Twelve coils are wound straight on the teeth of a motor core, and the wire must never touch iron. Design the insulation for the core's ends and slots, preferably as one piece that fits either end: 40,000 a year.

Datum is the core's end face, on the motor's axis. The core is 60 mm long. Its teeth are 10.5 mm wide, every 30°. Measured along a tooth, the slot runs from 38.6 to 53.5 mm from the axis, and it opens to the bore by 3 mm. Once the coils are wound, a wedge 70 mm long shuts each opening from inside the slot; its foot is 7 mm wide and 0.85 mm thick. Each coil is 36 turns of 0.95 mm wire, wound under tension, with end turns rising about 8 mm. The rotor turns in a 74 mm bore; the room round the end turns is 116 mm across.

A wiring board rests 12 mm from the datum, on four holes of 1.7 mm on a 109.7 mm circle at 45°. The motor runs at 220 V, in class F heat. Allow no surface path to iron shorter than 3 mm where two pieces meet.

Two identical mouldings, pushed in from both ends, line the whole core but for the slots' openings. There each liner is open by 3.6 mm, and the wedge keeps the wire off the iron: round its foot's edge (0.85 mm), under its lap (1.4 mm) and over the liner's edge (1.1 mm), the path is about 3.4 mm. The material is flame-retardant PA6 with 30 % glass, stiff enough for thin walls under wire tension.

Each has an end plate 1.6 mm thick and twelve slot liners of 1.1 mm, which reach 32 mm deep. The two ends therefore lap by 4 mm in the middle, which covers the 3 mm path. Liners end in an inner and an outer lip by turns, so the same piece, turned over, always meets its opposite.

An inner fence 9.5 mm high and an outer one 12 mm high hold the end turns. The outer fence is also the board's rest, and four 1.5 mm pegs on it locate the board. Fully round pegs would overhang the fence's inner face by 0.2 mm and catch in the mould, so they are cut flush with that face, at the same lean. Their outer sides and flanks stay round, and hold the board as before. The wire bends over a saddle with a 1.65 mm radius on each tooth.

A punched core has a sharp edge, so a groove 0.6 mm deep runs round each liner's root. Liners and the fences' faces toward the winding lean by 0.5°, and the fences' other faces by 0.6°, to leave the mould.

CAD program (CadQuery, mm):

```python
"""Insulator. End plate, two fences for the end turns, and twelve liners.

The liners end in an inner and an outer lip by turns, so that the same piece, turned over, laps each of them."""

import math
import cadquery as cq

SHEET_T = 0.5
SHEETS = 120
STACK_L = SHEET_T * SHEETS
TEETH = 12
TOOTH_W = 10.5
SHOE_AT = 38.6
YOKE_AT = 53.5
SLOT_GAP = 3
LINER_T, LINER_PLAY, LINER_DRAFT, END_PLATE_T, END_PLATE_D = 1.1, 0.05, 0.5, 1.6, 115
LAP_L, LAP_PLAY, LAP_END_PLAY, LAP_DRAFT = 4, 0.1, 0.5, 3  # the liners of the two ends lap each other
LINER_R, ROOT_GROOVE_W, ROOT_GROOVE_H = LINER_T / 2, 1.3, 0.6  # inside corners; those at the iron's edge are sunk in the end plate
MOUTH_W, MOUTH_FLARE, SHUT_OFF = 3.6, 15, 2.5  # of a liner; the parting line crosses the wall's edge at the last angle
INNER_FENCE_AT, INNER_FENCE_H, OUTER_FENCE_AT, OUTER_FENCE_H, FENCE_DRAFT = 38.3, 9.5, 53.9, 12, 0.6  # their faces away from the winding
PEG_AT, PEG_D, PEG_H = 53, 1.5, 2.4
COIL_IN = 40.9


def polar(radius, angle):
    return radius * math.cos(math.radians(angle)), radius * math.sin(math.radians(angle))


def circle_of(pcd, count, angle=0):
    return [polar(pcd / 2, angle + 360 * k / count) for k in range(count)]


def slope(angle):
    return math.tan(math.radians(angle))


PEGS = circle_of(2 * PEG_AT / math.cos(math.pi / TEETH), 4, 45)


def turned_by(points, angle):
    c, s = polar(1, angle)
    return [(x * c - y * s, x * s + y * c) for x, y in points]


def around(tool, angles):
    """Copies of a body, turned about the z axis."""
    return cq.Workplane().newObject([tool.val().moved(cq.Location((0, 0, 0), (0, 0, 1), angle)) for angle in angles])


HALF_PITCH = 180 / TEETH


def slot_outline(inset, gap, start):
    """A slot about the x axis, inset from the iron, with its opening run in to x = start."""
    shoe, yoke, flank = SHOE_AT + inset, YOKE_AT - inset, TOOTH_W / 2 + inset
    lip = (shoe - gap / 2 * math.sin(math.radians(HALF_PITCH))) / math.cos(math.radians(HALF_PITCH))
    side = [(start, gap / 2), (lip, gap / 2), *turned_by([(shoe, -flank), (yoke, -flank)], HALF_PITCH)]
    return [(x, -y) for x, y in side] + [(yoke / math.cos(math.radians(HALF_PITCH)), 0)] + side[::-1]


LINER_L, LAP_ROOT = (STACK_L + LAP_L) / 2, (STACK_L - LAP_L) / 2 - LAP_END_PLAY
INNER_LAPS, OUTER_LAPS = ([angle + 720 * k / TEETH for k in range(TEETH // 2)] for angle in (HALF_PITCH, -HALF_PITCH))


def liner_inset(depth):
    """From the iron to a liner's outside, at that depth in the stack."""
    return LINER_PLAY + depth * slope(LINER_DRAFT)


def lap_inset(depth):
    """From the iron to the outside of an inner lip."""
    return liner_inset(STACK_L / 2) + (LINER_T + LAP_PLAY) / 2 + (depth - STACK_L / 2) * slope(LAP_DRAFT)


def slot_section(inset, depth=0):
    """A slot without its opening, inset from the iron; the corners are concentric at every inset."""
    outline = cq.Wire.makePolygon([cq.Vector(x, y, -depth) for x, y in slot_outline(inset, SLOT_GAP, 0)[1:-1]], close=True)
    corners = [v for v in outline.Vertices() if abs(v.Y) > SLOT_GAP]
    return outline.fillet2D(LINER_PLAY + LINER_T + LINER_R - inset, corners)


def slot_plug(depths, inset):
    """What a liner's face encloses between two depths."""
    return cq.Workplane(obj=cq.Solid.makeLoft([slot_section(inset(depth), depth) for depth in depths], True))


def liner_plugs():
    """A liner that ends in an inner lip, and one that ends in an outer lip, before the winding's room is taken out."""
    inner = slot_plug((0, LAP_ROOT), liner_inset).union(slot_plug((LAP_ROOT, LINER_L), lap_inset))
    outer = slot_plug((0, LINER_L), liner_inset).cut(lap_room())
    return inner, outer


def lap_room():
    """The inside of an outer lip."""
    return slot_plug((LAP_ROOT, LINER_L), lambda depth: lap_inset(STACK_L - depth) - LAP_PLAY)


def root_groove():
    """Rounds a liner's root, and leaves room for the iron's sharp edge."""
    ring = cq.Solid.extrudeLinear(
        slot_section(LINER_PLAY - ROOT_GROOVE_W), [slot_section(LINER_PLAY)], cq.Vector(0, 0, ROOT_GROOVE_H)
    )
    return cq.Workplane(obj=ring).faces(">Z").edges().fillet(LINER_R)


def mouth_flare(way, past=LINER_T):
    """One flare of a liner's mouth, toward the winding (1) or the bore (-1), run on past the waist.

    The waist is the parting line. It crosses the wall from outside at the root to inside at the tip, so that each flare has draft.
    """
    root = slot_outline(LINER_PLAY, MOUTH_W, 0)[1][0]
    sections = []
    for depth in (-OUTER_FENCE_H if way > 0 else 0, LINER_L):
        side = [(root + depth * slope(SHUT_OFF) + way * u, MOUTH_W / 2 + u * slope(MOUTH_FLARE)) for u in (-past, 2 * LINER_T)]
        outline = side + [(x, -y) for x, y in side[::-1]]
        sections.append(cq.Workplane(origin=(0, 0, -depth)).polyline(outline).close().val())
    return cq.Workplane(obj=cq.Solid.makeLoft(sections, True))


def twelve_sided(across_flats, z):
    """Its flats face the teeth."""
    corners = circle_of(across_flats / math.cos(math.pi / TEETH), TEETH, HALF_PITCH)
    return cq.Workplane(origin=(0, 0, z)).polyline(corners).close()


def winding_room():
    """Round one tooth: between the fences, over a rounded saddle and down to the middle of both slots.

    It runs on up past the pegs, to cut them flush with the outer fence.
    """
    top, saddle, bottom = [(liner_inset(depth) + LINER_T, -depth) for depth in (-OUTER_FENCE_H - PEG_H - 1, -END_PLATE_T, LINER_L)]
    tooth = (
        cq.Workplane("YZ")
        .polyline([(-TOOTH_W / 2 - inset, z) for inset, z in (saddle, bottom)] + [(TOOTH_W / 2 + inset, z) for inset, z in (bottom, saddle)])
        .close()
        .extrude(YOKE_AT)
        .edges("|X and >Z")
        .fillet(LINER_R + LINER_T)
    )
    wedge = (
        cq.Workplane()
        .polyline([(0, 0), polar(END_PLATE_D, -HALF_PITCH), polar(END_PLATE_D, HALF_PITCH)])
        .close()
        .extrude(STACK_L, both=True)
    )
    return (
        cq.Workplane("XZ")
        .polyline([(SHOE_AT + inset, z) for inset, z in (top, bottom)] + [(YOKE_AT - inset, z) for inset, z in (bottom, top)])
        .close()
        .extrude(YOKE_AT / 2, both=True)
        .cut(tooth)
        .edges("|Y")
        .filter(lambda e: abs(e.Center().z - END_PLATE_T) < 0.001)
        .fillet(LINER_R)  # runs on down both flanks
        .intersect(wedge)
    )


bore = cq.Solid.makeLoft(
    [twelve_sided(2 * (INNER_FENCE_AT + z * slope(FENCE_DRAFT)), z).val() for z in (0, INNER_FENCE_H)], True
)
part = (
    cq.Workplane()
    .circle(END_PLATE_D / 2)
    .extrude(END_PLATE_T)
    .union(twelve_sided(2 * OUTER_FENCE_AT, END_PLATE_T).extrude(OUTER_FENCE_H - END_PLATE_T, taper=FENCE_DRAFT))
    .edges("%LINE")
    .filter(lambda e: abs(e.Center().z - END_PLATE_T) < 0.01)
    .fillet(LINER_R)
    .cut(twelve_sided(2 * COIL_IN, INNER_FENCE_H).extrude(OUTER_FENCE_H))
    .cut(cq.Workplane(obj=bore))
    .cut(around(root_groove(), INNER_LAPS + OUTER_LAPS))
)
for places, plug in zip((INNER_LAPS, OUTER_LAPS), liner_plugs()):
    part = part.union(around(plug, places))

# before the winding's room, which cuts their inner sides
pegs = cq.Workplane(origin=(0, 0, OUTER_FENCE_H - 1)).pushPoints(PEGS).circle(PEG_D / 2).extrude(PEG_H + 1, taper=1)
part = part.union(pegs)
part = part.cut(around(winding_room(), [360 * k / TEETH for k in range(TEETH)]))
for way in (1, -1):
    part = part.cut(around(mouth_flare(way), INNER_LAPS + OUTER_LAPS))

result = part
```
